Background: the panel closes the back of a dispensing robot's base and holds its mains and signal connections. Coordinates are from the centreline and the bench, seen from the front.

- Opening to close: 470 mm wide, from height 15 to 135.
- Threads behind it, all M4: the frame's ends at ±230.5, heights 40 and 110; flanges of the deck and floor at ±100, heights 123 and 27.
- Mains inlet, IEC C14: body 27 x 31 mm, two M3 screws 36 mm apart, centred at 165, height 62.
- Three round 16 mm sockets, 35 mm apart about the centre, height 62.
- A 60 mm fan, screws on a 50 mm square, at -150, height 72. The same screws hold a bought wire guard on the outside.
- It carries mains parts, so it needs its own earth connection.
- It must come off without disturbing the deck or floor.
- 200 a year.

The deck and floor already present flanges with threads, so this panel can stay flat. It is laser-cut from 1.5 mm steel, 470 x 120 mm with 1.5 mm corner radii, and needs no bend. Eight 4.5 mm holes take its screws, and it lifts straight off to the rear.

The outer holes must meet the middle of the frame's ends, which leaves 2.25 mm of sheet between hole and edge. That is thin but enough for a cover screw, since the other four share the load.

The fan's opening is 57 mm, just inside its frame, and the wire guard over it keeps fingers off the blades. The inlet has a rectangular cut with 2 mm corners, and the sockets have 16.2 mm holes. A separate 4 mm hole near the inlet takes a pressed earth stud; the powder coat is masked there so that the lug touches metal.

The part in CadQuery (millimetres):

```python
"""Rear panel."""

import cadquery as cq

BOTH = (-1, 1)
SHEET = 1.52
CLEAR = {3: 3.4, 4: 4.5, 6: 6.6}
HALF_W = 235
REAR_Y = 125
FOOT_H = 15
DECK_Z = 135
SIDE_WEB = 9
REAR_END_SCREWS = [(s * (HALF_W - SIDE_WEB / 2), z) for s in BOTH for z in (40, 110)]
REAR_TOP_SCREWS, REAR_LOW_SCREWS = ([(x, z) for x in (-100, 100)] for z in (DECK_Z - 12, FOOT_H + 12))
PANEL_HOLE = 16.2
INLET, INLET_CUT, INLET_SCREWS = (165, 62), (27.5, 31.5), 36  # IEC 60320 C14
SOCKETS = [(x, 62) for x in (-35, 0, 35)]
FAN = (-150, 72)
FAN_SIZE = 60
FAN_SCREWS = 50
REAR_EARTH = (115, 62)


def grid(dx, dy, x=0, y=0):
    return [(x + a * dx / 2, y + b * dy / 2) for a in BOTH for b in BOTH]


def across_y(y):
    """Sketch plane whose coordinates are x and z; it extrudes toward -Y."""
    return cq.Workplane("XZ", origin=(0, y, 0))


FAN_HOLES = grid(FAN_SCREWS, FAN_SCREWS, *FAN)
INLET_HOLES = [(INLET[0] + s * INLET_SCREWS / 2, INLET[1]) for s in BOTH]

inlet_opening = (
    across_y(REAR_Y)
    .pushPoints([INLET])
    .rect(*INLET_CUT)
    .extrude(SHEET)
    .edges("|Y")
    .fillet(2)
)

panel = (
    across_y(REAR_Y)
    .pushPoints([(0, (FOOT_H + DECK_Z) / 2)])
    .rect(2 * HALF_W, DECK_Z - FOOT_H)
    .extrude(SHEET)
    .edges("|Y")
    .fillet(1.5)
    .cut(inlet_opening)
    .pushPoints([FAN])
    .circle((FAN_SIZE - 3) / 2)
    .cutBlind(SHEET)
    .pushPoints(REAR_END_SCREWS + REAR_TOP_SCREWS + REAR_LOW_SCREWS + FAN_HOLES)
    .circle(CLEAR[4] / 2)
    .cutBlind(SHEET)
    .pushPoints(INLET_HOLES)
    .circle(CLEAR[3] / 2)
    .cutBlind(SHEET)
    .pushPoints(SOCKETS)
    .circle(PANEL_HOLE / 2)
    .cutBlind(SHEET)
    .pushPoints([REAR_EARTH])
    .circle(4 / 2)
    .cutBlind(SHEET)
)

result = panel
```
